Sixty of these a year will hold a stereo camera inside a steel hood on a rough-riding vehicle. The camera weighs 260 g and measures 230 × 40 × 30 mm.

The datum is the plane of four rubber mounts, 20 mm in diameter with M6 threads, on a rectangle 132 mm wide and 42 high. The camera's back must stand 28 mm ahead of this plane, square to it and centred. Then its lenses end 4 mm behind the windows. It has two M4 threads in its back, 50 mm apart on the horizontal centreline, 8 mm deep. Its lead leaves the back 100 mm to one side and needs a free way rearward.

The hood is 288 mm wide and 78 high inside. Allow for shocks of 10 g. The bracket is fitted to the camera on the bench, before both go into the hood.

The camera needs a stand-off of 28 mm and screws from behind, and a hat-shaped strip gives both. Its feet lie on the mounts and its crown carries the camera, with 26 mm of open space under the crown for the M4 heads and a key.

I bend it from 2 mm aluminium 5052-H32. The crown is 90 mm wide and the whole strip 160, so the feet are 35 mm long and the lead, at 100 mm, passes outside them. A height of 64 mm covers the mounts' 42 mm spacing and leaves 7 mm to the hood above and below.

At 10 g the camera pulls with 26 N. Each foot bends with 13 N × 22 mm = 0.29 N m, about 7 MPa, so strength is no concern. Holes of 6.6 and 4.5 mm are laser cut before bending, and the bracket is anodised black.

The model, in CadQuery:

```python
"""Camera bracket."""

import cadquery as cq

CLEAR = {3: 3.4, 4: 4.5, 5: 5.5, 6: 6.6, 8: 9, 10: 11, 12: 12.5, 20: 22}  # clearance holes
BRACKET_T, BRACKET_W, BRACKET_DEEP, BRACKET_CROWN, BRACKET_L, BRACKET_MOUNTS, CAMERA_SCREWS = 2, 64, 28, 90, 160, (132, 42), 50


def hat(length, crown, deep, width, thick):
    """A strip bent like a hat: its feet lie on z = 0, and the crown's outside is at z = deep."""
    outer, inner = crown / 2, crown / 2 - thick
    near = [(inner, deep - thick), (inner, 0), (length / 2, 0)]
    far = [(length / 2, thick), (outer, thick), (outer, deep)]
    half = near + far

    def corners(*places):
        return lambda e: any(
            abs(abs(e.Center().x) - x) < 1e-3 and abs(e.Center().z - z) < 1e-3 for x, z in places
        )

    return (
        cq.Workplane("XZ")
        .polyline(half + [(-x, z) for x, z in half[::-1]])
        .close()
        .extrude(width / 2, both=True)
        .edges("|Y")
        .filter(corners((inner, deep - thick), (outer, thick)))
        .fillet(thick)
        .edges("|Y")
        .filter(corners((inner, 0), (outer, deep)))
        .fillet(2 * thick)
    )


bracket = (
    hat(BRACKET_L, BRACKET_CROWN, BRACKET_DEEP, BRACKET_W, BRACKET_T)
    .copyWorkplane(cq.Workplane("XY", origin=(0, 0, BRACKET_DEEP)))
    .rarray(*BRACKET_MOUNTS, 2, 2)
    .hole(CLEAR[6])
    .pushPoints([(CAMERA_SCREWS / 2, 0), (-CAMERA_SCREWS / 2, 0)])
    .hole(CLEAR[4])
)

result = bracket
```
